- Pushes the front bumper of a robot vacuum forward again after a touch. A mirrored spring works on the other side of the nose.
- Datum: the axis of a 2.2 mm screw, at the top of its plastic boss. Forward and left are positive.
- Beside the boss stand two cheeks, 8.3 mm apart, centred on the screw and running fore and aft. They rise 1.4 mm above the boss.
- The bumper's inner wall is a 172 mm radius about a point 152 mm behind and 10 mm to the right of the screw. It moves 4 mm to the rear.
- The chassis rim in between has an outer radius of 166 mm about the same point. It is open up to 37 mm left of the screw, from the boss top upward.
- Both springs together should give about 3 N at full travel, over some hundred thousand touches.
- Dry, dusty; 500,000 a year.

Each spring owes 1.5 N at 4 mm, and there is far more room sideways than fore and aft. That suits a long leaf standing on edge.

It is blanked from 0.4 mm spring steel and bent. The leaf is 6 mm high and free for about 37 mm beyond its foot. As a cantilever it gives 3 × 193,000 × 0.032 / 37³ = 0.37 N/mm, so about 1.5 N at full travel. The stress at the root is near 350 MPa, low for hard 301.

A 7.5 degree bend leans the arm forward, so that its free tip stands 12.5 mm ahead of the screw and just touches the bumper at rest. The tip lies 41 mm to the left, beyond the rim's opening and ahead of the rim.

The foot is 8 mm wide and fits between the cheeks, so one screw through a 2.5 mm hole is enough. The heel has an inside radius of 2.4 mm, six times the thickness.

The part in CadQuery (millimetres):

```python
"""Left bumper spring. x is forward, y left, z up; the origin lies 152 mm behind the screw, 10 to its right and 38.3 below the top of its boss."""

from math import cos, radians, sin
import cadquery as cq

SMALL_CLEAR = 2.5
LEAF_X, LEAF_Z, LEAF_W, LEAF_T, LEAF_HEEL, LEAF_SCREW, LEAF_TILT = 160.0, 41.6, 6.0, 0.4, 2.4, (152.0, 10.0), 7.5
LEAF_FOOT_Z = 38.3
LEAF_ROOT = 5.0
LEAF_KNEE = 16.0
LEAF_R = 4.0
LEAF_L = 34.5


def polar(r, angle, centre=(0, 0)):
    return (centre[0] + r * cos(radians(angle)), centre[1] + r * sin(radians(angle)))


def leaf_line():
    """The bumper spring's arm in plan: the centre of its bend, and its direction."""
    return (LEAF_X + LEAF_R, LEAF_KNEE), 90 - LEAF_TILT


def leaf_tip():
    centre, way = leaf_line()
    return polar(LEAF_L, way, polar(LEAF_R, way + 90, centre))


def make_left_bumper_spring():
    (centre, way), back, bend = leaf_line(), LEAF_X - LEAF_T, LEAF_HEEL
    knee = lambda r: (polar(r, 180, centre), polar(r, 180 - LEAF_TILT / 2, centre), polar(r, way + 90, centre))
    heel = (back - bend, LEAF_FOOT_Z + LEAF_T + bend)
    inner, outer = knee(LEAF_R), knee(LEAF_R + LEAF_T)

    arm = (
        cq.Workplane("XY", origin=(0, 0, LEAF_Z))
        .moveTo(LEAF_X, LEAF_ROOT)
        .lineTo(*inner[0])
        .threePointArc(inner[1], inner[2])
        .lineTo(*leaf_tip())
        .lineTo(*polar(LEAF_T, way + 90, leaf_tip()))
        .lineTo(*outer[2])
        .threePointArc(outer[1], outer[0])
        .lineTo(back, LEAF_ROOT)
        .close()
        .extrude(LEAF_W)
    )
    foot = (
        cq.Workplane("XZ", origin=(0, LEAF_SCREW[1] + 4, 0))
        .moveTo(back, LEAF_Z)
        .lineTo(*polar(bend, 0, heel))
        .threePointArc(polar(bend, -45, heel), polar(bend, -90, heel))
        .lineTo(LEAF_SCREW[0] - 3.5, LEAF_FOOT_Z + LEAF_T)
        .lineTo(LEAF_SCREW[0] - 3.5, LEAF_FOOT_Z)
        .lineTo(*polar(bend + LEAF_T, -90, heel))
        .threePointArc(polar(bend + LEAF_T, -45, heel), polar(bend + LEAF_T, 0, heel))
        .lineTo(LEAF_X, LEAF_Z)
        .close()
        .extrude(8)
    )
    screw_hole = (
        cq.Workplane("XY", origin=(*LEAF_SCREW, LEAF_FOOT_Z))
        .circle(SMALL_CLEAR / 2)
        .extrude(LEAF_Z - LEAF_FOOT_Z)
    )
    return arm.union(foot).cut(screw_hole)


result = make_left_bumper_spring()
```
